Background: a small toy aircraft's motor drives its rotor through one open pair of gears, and this is the small one. Heights are from the motor's face, in mm.

- Shaft: 1.0 across, ends at 4.0, knurled near its end.
- Large gear: 33 teeth, module 0.35, 20°, shift -0.3, thinned 0.07 for backlash; axis 7.35 away; teeth from 1.5 to 2.8. In flight it rises 0.3. At assembly it comes down from above onto the pinion, which is free to turn.
- Ratio 3.67 to 1.
- The motor, 7 across, goes in from below with this gear already on its shaft; only shaft and gear pass through a 5.6 hole.
- Torque 0.5 mN m; up to 36,000 rpm.
- Carpet dust; no regular greasing. 800,000 a year.

The ratio and centres leave 9 teeth, few enough for a standard form to be badly undercut. A shift of +0.3 thickens them at the root and leaves 0.76 mm of wall round the bore.

That wall has to stand a press fit of 0.03 mm on a 1 mm shaft, a 3 % stretch, so I choose nylon for its toughness. It also differs from the usual acetal of a larger gear, and unlike plastics tend to wear each other less.

The pinion is 3 mm long and flush with the shaft's end, so the bore has a long grip. The top 0.8 mm of its teeth is pointed to guide the large gear in. Full teeth reach 3.2 mm, just above the gear's highest position of 3.1. The tips measure 4.1 mm across and pass the hole easily. It is injection moulded, with a lead-in at the bore's lower end.

CAD program (FreeCAD, mm):

```python
"""Pinion, upright on the z axis. The motor's face, from which the brief counts heights, is at z = 27.7 (MOTOR_Z)."""

import math
import FreeCAD as App
import Part
from FreeCAD import Vector

MODULE = 0.35
PINION_TEETH = 9
FLOOR = 1.1
DECK = 28.8                           # floor of the gear well
SHAFT_D = 1
SHAFT_OUT = 4
MOTOR_Z = DECK - FLOOR
PINION_PRESS = 0.03
SHIFT, ADDENDUM, DEDENDUM, PRESSURE_ANGLE = 0.3, 1, 1.25, 20         # the pinion takes the shift
BACKLASH = 0.07                       # off the gear's teeth
PINION_LEAD = 0.8
LEAD_CUT = 0.35
PINION_W = 3                          # pressed over the shaft's knurl, flush with its end
PINION_Z = MOTOR_Z + SHAFT_OUT - PINION_W


def tan(degrees):
    return math.tan(math.radians(degrees))


def polar(radius, degrees):
    return Vector(radius * math.cos(math.radians(degrees)), radius * math.sin(math.radians(degrees)), 0)


def involute_teeth(count, shift, thinning, cut=0.0):
    """The outline of a spur gear with one tooth on +x; cut shortens its teeth."""
    pitch_r = MODULE * count / 2
    base_r = pitch_r * math.cos(math.radians(PRESSURE_ANGLE))
    tip_r, root_r = pitch_r + MODULE * (ADDENDUM + shift) - cut, pitch_r - MODULE * (DEDENDUM - shift)
    unwound = lambda r: math.degrees(math.sqrt((r / base_r) ** 2 - 1) - math.acos(base_r / r))
    at_base = math.degrees((MODULE * (math.pi / 2 + 2 * shift * tan(PRESSURE_ANGLE)) - thinning) / (2 * pitch_r)) + unwound(pitch_r)
    start_r, step = max(base_r, root_r), 360 / count
    flank = [(r, at_base - unwound(r)) for r in (start_r + (tip_r - start_r) * k for k in (0, 0.2, 0.55, 1))]
    edges = []
    for middle in (k * step for k in range(count)):
        rising, falling = Part.BSplineCurve(), Part.BSplineCurve()
        rising.interpolate([polar(r, middle - half) for r, half in flank])
        falling.interpolate([polar(r, middle + half) for r, half in reversed(flank)])
        if root_r < base_r:
            edges.append(Part.LineSegment(polar(root_r, middle - at_base), polar(base_r, middle - at_base)).toShape())
        edges.append(rising.toShape())
        edges.append(Part.Arc(polar(tip_r, middle - flank[-1][1]), polar(tip_r, middle), polar(tip_r, middle + flank[-1][1])).toShape())
        edges.append(falling.toShape())
        if root_r < base_r:
            edges.append(Part.LineSegment(polar(base_r, middle + at_base), polar(root_r, middle + at_base)).toShape())
        edges.append(Part.Arc(polar(root_r, middle + flank[0][1]), polar(root_r, middle + step / 2), polar(root_r, middle + step - flank[0][1])).toShape())
    return Part.Wire(edges)


bore, top = (SHAFT_D - PINION_PRESS) / 2, PINION_Z + PINION_W
teeth = involute_teeth(PINION_TEETH, SHIFT, 0)
lead_end = involute_teeth(PINION_TEETH, SHIFT, LEAD_CUT + BACKLASH, LEAD_CUT)

lead = Part.makeLoft([teeth.translated(Vector(0, 0, top - PINION_LEAD)), lead_end.translated(Vector(0, 0, top))], True, True)
body = Part.Face(teeth.translated(Vector(0, 0, PINION_Z))).extrude(Vector(0, 0, PINION_W - PINION_LEAD))

hole = Part.makeCone(bore + 0.15, bore, 0.3, Vector(0, 0, PINION_Z))
hole = hole.fuse(Part.makeCylinder(bore, PINION_W - 0.3, Vector(0, 0, PINION_Z + 0.3)))

result = body.fuse(lead).cut(hole)
Part.show(result)
```
